This is the section of an actuator's body that surrounds the encoder and carries the electrical connector. Quantity: 400 a year.

Take the rear joint face as datum. A cap closes that face and a bearing block closes the front one, 35.4 mm ahead. Each has a spigot 63.94 mm across and 5.5 mm long with an O-ring on it. Four M8 bolts run from cap to block at (33.2, 18) mm from the axis and at quarter turns. A 3 mm dowel at (36.5, -21.5) enters each face by 5 mm.

The encoder is 44 mm across, and wires loop round it out to a radius of 30 mm. The connector stands on top, 13.4 mm from the datum and 16.8 mm to the side. It has four M3 screws on a 19.8 mm square and an 18 mm O-ring under its base. Neighbours are 82.6 to 83.6 mm square. Daily washdown, IP67.

The bolts clamp this section between its neighbours, so it needs flat, parallel ends and a true bore more than strength. I mill it from 6061 square bar, with the connector's seat in a third set-up, and paint it white.

The bore is 64 mm right through, which fits both spigots and leaves 2 mm outside the wire loop. Lead-ins of 0.6 mm at both ends let the O-rings enter without being cut. The outside is 82.6 mm square.

The bolt holes are 8.5 mm and leave 1.5 mm to the bore, or 0.9 mm at the lead-ins. That is thin but unbroken, so the bolts stay outside the sealed space.

On top, a 15 mm hole brings the wires up inside the connector's O-ring. The four M3 threads are blind and 6 mm deep. Nearly 4 mm of metal remains under the shallowest, so no screw opens a way for water.

The model, in build123d:

```python
"""Encoder housing."""

import math
from build123d import *

SLIM = 82.6
CORNER_R = 7
EDGE = 0.4
CAP_L = 17
CASE_L = 35.4
CASE_X = CAP_L
REAR_BOLT_OUT = 33.2
REAR_BOLT_ALONG = 18
PINWHEEL = [(REAR_BOLT_OUT, REAR_BOLT_ALONG), (-REAR_BOLT_ALONG, REAR_BOLT_OUT), (-REAR_BOLT_OUT, -REAR_BOLT_ALONG), (REAR_BOLT_ALONG, -REAR_BOLT_OUT)]
M8_CLEAR = 8.5
DOWEL_D = 3
DOWEL_DEPTH = 5.5
DOWEL_AT = (36.5, -21.5)
LEAD_IN = 0.6
CASE_BORE = 64
SOCKET_X, SOCKET_Y, SOCKET_PITCH = 30.4, 16.8, 19.8  # flange of an M23 receptacle
SOCKET_HOLE_D, SOCKET_HOLE_DEPTH, SOCKET_THREAD_L = 15, 22, 6
SOCKET_SCREWS = [(i * SOCKET_PITCH / 2, j * SOCKET_PITCH / 2) for i, j in ((1, 1), (-1, 1), (-1, -1), (1, -1))]


def chamfered(outline, face):
    """The outline's points with its chamfers cut. The end faces run inward (face = -1) or outward (1) from it."""
    row = [(outline[0][0] + face, outline[0][1]), *outline, (outline[-1][0] + face, outline[-1][1])]
    points = []
    for before, (d, z, *chamfer_size), after in zip(row, row[1:], row[2:]):
        for other in (before, after) if chamfer_size else ():
            share = chamfer_size[0] / math.hypot((other[0] - d) / 2, other[1] - z)
            points.append((d + (other[0] - d) * share, z + (other[1] - z) * share))
        if not chamfer_size:
            points.append((d, z))
    return points


def half_section(outside, inside=None):
    """The sketch that a turned piece is revolved from."""
    bore = chamfered(inside, 1) if inside else [(0, outside[0][1]), (0, outside[-1][1])]
    with BuildSketch(Plane.XZ) as sketch:
        Polygon(*[(d / 2, z) for d, z in chamfered(outside, -1) + bore[::-1]], align=None)
    return sketch.sketch


def bore_section(inside):
    """The sketch of a stepped bore."""
    return half_section(chamfered(inside, 1))


def square(size):
    with BuildSketch() as sketch:
        RectangleRounded(size, size, CORNER_R)
    return sketch.sketch


def discs(plane, places, d):
    """Circles for a pattern of holes."""
    with BuildSketch(plane) as sketch:
        with Locations(*places):
            Circle(d / 2)
    return sketch.sketch


def level(z):
    return Plane.XY.offset(z)


def dowel_hole(z, d=DOWEL_D):
    return discs(level(z), [DOWEL_AT], d)


def end_edges(part):
    return part.edges().group_by(Axis.Z)[0] + part.edges().group_by(Axis.Z)[-1]


top = Plane((SOCKET_Y, SLIM / 2, SOCKET_X - CASE_X), x_dir=(1, 0, 0), z_dir=(0, -1, 0))
with BuildPart() as case:
    extrude(square(SLIM), CASE_L)
    chamfer(end_edges(case), EDGE)
    revolve(bore_section([(CASE_BORE, 0, LEAD_IN), (CASE_BORE, CASE_L, LEAD_IN)]), Axis.Z, mode=Mode.SUBTRACT)
    extrude(discs(level(0), PINWHEEL, M8_CLEAR), CASE_L, mode=Mode.SUBTRACT)
    extrude(discs(top, [(0, 0)], SOCKET_HOLE_D), SOCKET_HOLE_DEPTH, mode=Mode.SUBTRACT)
    extrude(discs(top, SOCKET_SCREWS, 3), SOCKET_THREAD_L, mode=Mode.SUBTRACT)
    extrude(dowel_hole(0), DOWEL_DEPTH, mode=Mode.SUBTRACT)
    extrude(dowel_hole(CASE_L), -DOWEL_DEPTH, mode=Mode.SUBTRACT)

result = case.part
```
